Each folding branch of a multicopter is locked by hand with a part that runs along the branch. Measure from the end face of the fixed cradle, outward positive. The cradle is an open channel, 28 mm across outside. Its last 4 mm taper by 1 in 8 on the diameter to 27.5 mm at the end face, and a raised ring of 30.4 mm begins 23 mm behind it. The branch's hinge end lies in the channel and carries a male M27 x 1.5 thread from 3.2 to 30 mm; beyond that it is 25 mm across or less. When locked, the part must squeeze the cradle shut on the hinge end, while a rotor 362 mm out lifts with 50 N. When released, it must clear the cradle completely but stay on the branch. Users wear wet gloves. 24,000 are needed a year.

Turning the part has to draw it over the cradle and close it, so it is a threaded sleeve with an inner cone. Glass-filled nylon gives the stiffness, and at 24,000 a year it is injection moulded on a plain core and then tapped.

The sleeve is 41 mm long and reaches from -14 to 27 mm. Its mouth, 28.4 mm wide, passes the 28 mm cradle with 0.2 mm all round. Then the bore narrows by 1 in 8, like the cradle's nose, so the two meet along the cone and not on an edge. The thread fills the last 23 mm, about 15 pitches, which keeps the sleeve straight under the rotor's 50 N x 362 mm = 18 N m.

From where the cones first touch, ten turns move it back by 15 mm, 1 mm clear of the cradle's end, with thread still engaged. Fourteen ribs, 38 mm across at the mouth, give wet gloves a grip.

The part in CadQuery (millimetres):

```python
"""Lock sleeve. z runs outward from its mouth, which lies 14 mm behind the cradle's end face.
CRADLE_END and the SLEEVE_ places count along the branch from a point 78 mm behind that face."""

import cadquery as cq

CRADLE_D = 28
CRADLE_END = 78
COLLET_D, COLLET_TAPER = 27.5, 8  # the cradle's nose, a cone of 1 in 8
LOCK_THREAD = 27
SLEEVE_THREAD_FROM = CRADLE_END + COLLET_TAPER * (COLLET_D - LOCK_THREAD)
SLEEVE_FROM, SLEEVE_TO, SLEEVE_D, SLEEVE_RIBS = 64, 105, 38, 14


def turned(profile):
    """Revolves (diameter, height) points about the z axis."""
    return (
        cq.Workplane("XZ")
        .polyline([(d / 2, z) for d, z in profile])
        .close()
        .revolve(360, (0, 0, 0), (0, 1, 0))
    )


def oblong(w, h, r, z):
    """A sketch of a rectangle with round corners, at height z."""
    return cq.Sketch().rect(w, h).vertices().fillet(r).moved(cq.Location(cq.Vector(0, 0, z)))


mouth, length, step = CRADLE_D + 0.4, SLEEVE_TO - SLEEVE_FROM, SLEEVE_THREAD_FROM - SLEEVE_FROM

sleeve = turned([(0, 0), (34.6, 0), (33.4, length - 6), (31, length), (0, length)])

sections = [
    oblong(2 * r - 30, w, 0.8, z)
    for z, r, w in ((0, SLEEVE_D / 2, 3.4), (length - 12, SLEEVE_D / 2 - 0.5, 2.6), (length - 7, 16.4, 2.2))
]
rib = cq.Workplane("XY").placeSketch(*sections).loft(ruled=True).translate((15, 0, 0))
for k in range(SLEEVE_RIBS):
    sleeve = sleeve.union(rib.rotate((0, 0, 0), (0, 0, 1), 360 * k / SLEEVE_RIBS))

bore = turned([
    (0, 0),
    (mouth + 1.4, 0),
    (mouth + 0.2, 0.8),
    (mouth, step - COLLET_TAPER * (mouth - LOCK_THREAD)),
    (LOCK_THREAD, step),
    (LOCK_THREAD, length),
    (0, length),
])

result = sleeve.cut(bore)
```
